One side of a robot's wrist swings in a ball bearing on this hollow journal; a reducer carries the other side.
- Datum: the wrist body's side face, on the swing axis. z points outward, angles run from the tool's direction.
- Wrist body: 46 mm bore; four M3 threads on a 53 mm circle, the first at −10°.
- Bearing: 60 × 78 × 10 mm, outer face at z 15. The journal must locate its inner ring from outside and stay clear of the outer ring.
- A plastic drum for leads is screwed to the outer end at z 18, with two M3 on a 42 mm circle at −55° and 125°.
- A 20 mm connector passes through the middle.
- Radial load about 300 N, swinging ±135°.
- 100 a year.

300 N is little for a 60 mm journal, so fits and access decide the shape. C45 bar, turned, gives a bearing seat that stays round and holds small threads. Spigot and seat are cut in one chucking, so they run true to each other.

The spigot is 4 mm long and 0.04 mm under its bore, so it can sit 0.02 mm off centre there. The bearing centres the journal within that play before the four screws are tightened. The seat is 60.01 mm, a light press for the inner ring. A 65 mm lip, 3 mm thick, stops that ring at z 15 and stays inside the outer one. The bore is 28 mm, so the 20 mm connector passes with room to spare.

The four screws run the whole 18 mm through the journal. Their 53 mm circle lies outside the spigot and leaves 1.8 mm of metal between the holes and the bearing seat. Two M3 threads, 9.5 mm deep, hold the drum.

CAD program (CadQuery, mm):

```python
"""Wrist trunnion."""

import math
import cadquery as cq

PLAY = 0.04
PITCH = {3: 0.5, 4: 0.7, 5: 0.8, 6: 1, 8: 1.25, 10: 1.5, 12: 1.75, 16: 2, 20: 2.5}  # ISO 261, coarse
CLEAR = {3: 3.4, 4: 4.5, 5: 5.5, 6: 6.6, 8: 9, 10: 11, 12: 13.5, 16: 18, 20: 22}  # ISO 273, medium
DRILL_POINT = 140


def polar(radius, angle):
    return radius * math.cos(math.radians(angle)), radius * math.sin(math.radians(angle))


def ring(pcd, count, first=0):
    return [polar(pcd / 2, first + 360 * k / count) for k in range(count)]


CHEEK_FACE = 56
BEND_BEARING = (60, 78, 10)  # 6812
LOOP_SCREW_R = 21
DRUM_ANGLE = -55
WRIST_HALF = 39
TRUNNION_SPIGOT, TRUNNION_BORE, TRUNNION_BOLTS_AT = 46, 28, ring(53, 4, DRUM_ANGLE + 45)  # its bearing centres it within its play before the screws are tightened
TRUNNION_LIP = CHEEK_FACE - 2 - WRIST_HALF  # z from the wrist body's side
TRUNNION_TOP = TRUNNION_LIP + 3


def tapped(d, depth):
    """The tapped hole's cutter, with its mouth on the trunnion's top face."""
    core = d - PITCH[d]
    deep = depth + 2 * PITCH[d]
    point = core / 2 / math.tan(math.radians(DRILL_POINT / 2))
    return (
        cq.Workplane("XZ", origin=(0, 0, TRUNNION_TOP))
        .polyline([(0, 0.5), (d / 2, 0.5), (d / 2, -depth), (core / 2, -depth), (core / 2, -deep), (0, -deep - point)])
        .close()
        .revolve(360, (0, 0, 0), (0, 1, 0))
    )


spigot = (
    cq.Workplane("XY", origin=(0, 0, -4))
    .circle((TRUNNION_SPIGOT - PLAY) / 2)
    .extrude(4)
    .faces("<Z").edges().chamfer(0.5)
)
seat = (
    cq.Workplane("XY")
    .circle((BEND_BEARING[0] + 0.01) / 2)
    .extrude(TRUNNION_LIP)
    .faces("<Z").edges().chamfer(0.5)
)
lip = (
    cq.Workplane("XY", origin=(0, 0, TRUNNION_LIP))
    .circle(65 / 2)
    .extrude(3)
    .faces(">Z").edges().chamfer(0.5)
)
bore = cq.Workplane("XY", origin=(0, 0, -5)).circle(TRUNNION_BORE / 2).extrude(TRUNNION_TOP + 6)

trunnion = (
    seat.union(spigot).union(lip).cut(bore)
    .faces("<Z").edges(cq.selectors.RadiusNthSelector(0)).chamfer(1)
    .faces(">Z").edges(cq.selectors.RadiusNthSelector(0)).chamfer(2)
)

bolt_holes = (
    cq.Workplane("XY", origin=(0, 0, -1))
    .pushPoints(TRUNNION_BOLTS_AT)
    .circle(CLEAR[3] / 2)
    .extrude(TRUNNION_TOP + 2)
)
trunnion = trunnion.cut(bolt_holes)

drum_tap = tapped(3, 9.5)
for x, y in ring(2 * LOOP_SCREW_R, 2, DRUM_ANGLE):
    trunnion = trunnion.cut(drum_tap.translate((x, y, 0)))

result = trunnion
```
